- Connects a drone's propeller to the underside of its motor bell; 480 are needed a year.
- Datum: the shaft's axis, z = 0 at the bell's lower face, z upward.
- Bell: 22 mm face, two M3 threads 10.5 mm deep at 6.5 mm radius, at 90° and 270°.
- Shaft: a 3.96 mm pilot runs down through the hub and on into the propeller.
- Propeller: top face at z = −7, 5 mm thick, 4 mm centre hole, two M3 clearance holes at 6 mm radius, at 0° and 180°. A 1.5 mm washer lies below it; the screws are M3 × 12.
- The hub must be replaceable without opening the motor, as propellers are changed often.
- Loads: 55 N upward, 1.38 N·m.
- Spray and dust.

Propeller changes wear the threads, so these sit in a small part that comes off from below. It is turned from 6061 bar, 22 mm across like the bell's face and 7 mm high, then drilled and tapped.

Thrust presses propeller, hub and bell together. The screws need only hold the torque: 1,380 / (2 × 6.5) = 106 N at each bell screw and 115 N at each propeller screw.

The two pairs stand at right angles to leave metal between them. The bell screws sit in counterbores 3.2 mm deep, so their 3 mm heads stay 0.2 mm inside the face that seats the propeller. The propeller's M3 threads run right through; with washer and propeller under the head, an M3 × 12 engages 5.5 mm.

A 4 mm bore centres the hub on the shaft's pilot. The rims have 0.4 mm chamfers.

The part in build123d (millimetres):

```python
"""Propeller hub. The bell's lower face, z = 0 in the brief, lies at z = -26 here."""

import math
from build123d import *

CLEAR = {2: 2.4, 3: 3.4, 4: 4.5}
HEAD_BORE, HEAD_SINK = 6, 3.2  # counterbore for an M3 cap screw
HUB_D, HUB_TOP, HUB_EDGE, PROP_SEAT, HUB_SCREW_R = 22, -26, 0.4, -33, 6.5
PROP_PILOT, PROP_SCREW_R = 4, 6  # propeller seat: two M3 at 12 round a 4 mm pilot
HIGH = (Align.CENTER, Align.CENTER, Align.MAX)


def polar(radius, angle, centre=(0, 0)):
    return centre[0] + radius * math.cos(math.radians(angle)), centre[1] + radius * math.sin(math.radians(angle))


def facing(point, way):
    """The place of a hole or screw: its z points out of the work."""
    return Location(Plane(point, z_dir=way))


def ring_of(radius, z, way, count=4, start=45):
    return [facing((*polar(radius, start + 360 * k / count), z), (0, 0, way)) for k in range(count)]


def bore(places, d, depth):
    with Locations(*places):
        Cylinder(d / 2, depth, align=HIGH, mode=Mode.SUBTRACT)


UP = (0, 0, 1)

with BuildPart() as hub:
    with Locations((0, 0, HUB_TOP)):
        Cylinder(HUB_D / 2, HUB_TOP - PROP_SEAT, align=HIGH)
    chamfer(hub.edges(), HUB_EDGE)
    bore([facing((0, 0, HUB_TOP), UP)], PROP_PILOT, HUB_TOP - PROP_SEAT)
    bore(ring_of(PROP_SCREW_R, PROP_SEAT, -1, 2, 0), 3, HUB_TOP - PROP_SEAT)
    bore(ring_of(HUB_SCREW_R, PROP_SEAT, -1, 2, 90), CLEAR[3], HUB_TOP - PROP_SEAT)
    bore(ring_of(HUB_SCREW_R, PROP_SEAT, -1, 2, 90), HEAD_BORE, HEAD_SINK)

result = hub.part
```
